- Clamps an exchangeable soldering tip to the end of a heated iron, so that the tip stays earthed through the iron's sleeve. It is undone with a spanner at each tip change.
- Datum: the sleeve's lower end, on the iron's axis; in mm.
- Sleeve: stainless 430, with a male thread M12 x 0.75 from 0 to 8 up. Its own spanner flats start at 9.5.
- Tip, downward from 0: a collar 11 across to 2, a step 9.8 across to 3.5, then a cone that starts at 6.6 and ends in the point at 14.
- An induction coil starts 11.5 up inside the sleeve. A closed metal ring round it would be heated.
- The solder needle, about 2.2 thick, aims at the point at 50 degrees to the axis.
- The iron is pulled out through a 16 bore, nut included.
- Tip up to 500 °C, with flux and solder splashes.
- 300 a year.

At 500 °C aluminium would go soft, so the nut is turned from stainless 303, which also withstands flux. The sleeve is stainless too, and a dry thread between the two can seize when hot. It therefore needs high-temperature anti-seize paste at each tip change, kept off the tip's collar and the sleeve's end, where the earth contact is.

It is 15.5 mm across and passes the 16 mm bore with 0.25 mm all round. Inside, a 1.5 mm lip with a 7 mm mouth lets the cone through and catches the tip's 9.8 mm step. Tightening presses the tip's collar against the sleeve's end, which makes the earth contact.

The nut is 13 mm high. It engages 8 mm of thread and ends 3.5 mm below the coil, so this closed ring stays out of the winding. It also leaves the sleeve's flats free for the second spanner.

Two flats, 14 mm across and 7 mm high, take the spanner. The lower edge has a 1.5 mm chamfer because the needle passes close by: with it the gap is about 1.8 mm, and with a square edge it would be about 0.8 mm.

The model, in OpenSCAD:

```openscad
// Tip nut. z = 0 is its lower face, 5 below the sleeve's lower end; z points up the iron.

$fn = 96;

IRON_THREAD = 12;
SLEEVE_BORE = 10;
TIP_NUT_D = 15.5;
TIP_NUT_H = 13;
TIP_NUT_MOUTH = 7;
TIP_LIP = 1.5;
TIP_NUT_FLATS = [14, [0, 7]];

eps = 0.01;

// Revolves a closed profile of [diameter, z] about z.
module turned(profile) {
    rotate_extrude()
        polygon([for (p = profile) [p[0] / 2, p[1]]]);
}

// A bore on z from start, up through the top of the nut.
module bore(d, start) {
    translate([0, 0, start])
        cylinder(d = d, h = TIP_NUT_H - start + eps);
}

module spanner_flats(across, zs) {
    for (side = [-1, 1])
        translate([side * across * 3 / 4, 0, (zs[0] + zs[1]) / 2])
            cube([across / 2, 2 * across, zs[1] - zs[0]], center = true);
}

difference() {
    turned([
        [0, 0],
        [TIP_NUT_D - 3, 0],
        [TIP_NUT_D, 1.5],
        [TIP_NUT_D, TIP_NUT_H - 0.5],
        [TIP_NUT_D - 1, TIP_NUT_H],
        [0, TIP_NUT_H]
    ]);
    bore(TIP_NUT_MOUTH, -eps);
    bore(SLEEVE_BORE, TIP_LIP);
    bore(IRON_THREAD, TIP_LIP + 1);
    spanner_flats(TIP_NUT_FLATS[0], TIP_NUT_FLATS[1]);
}
```
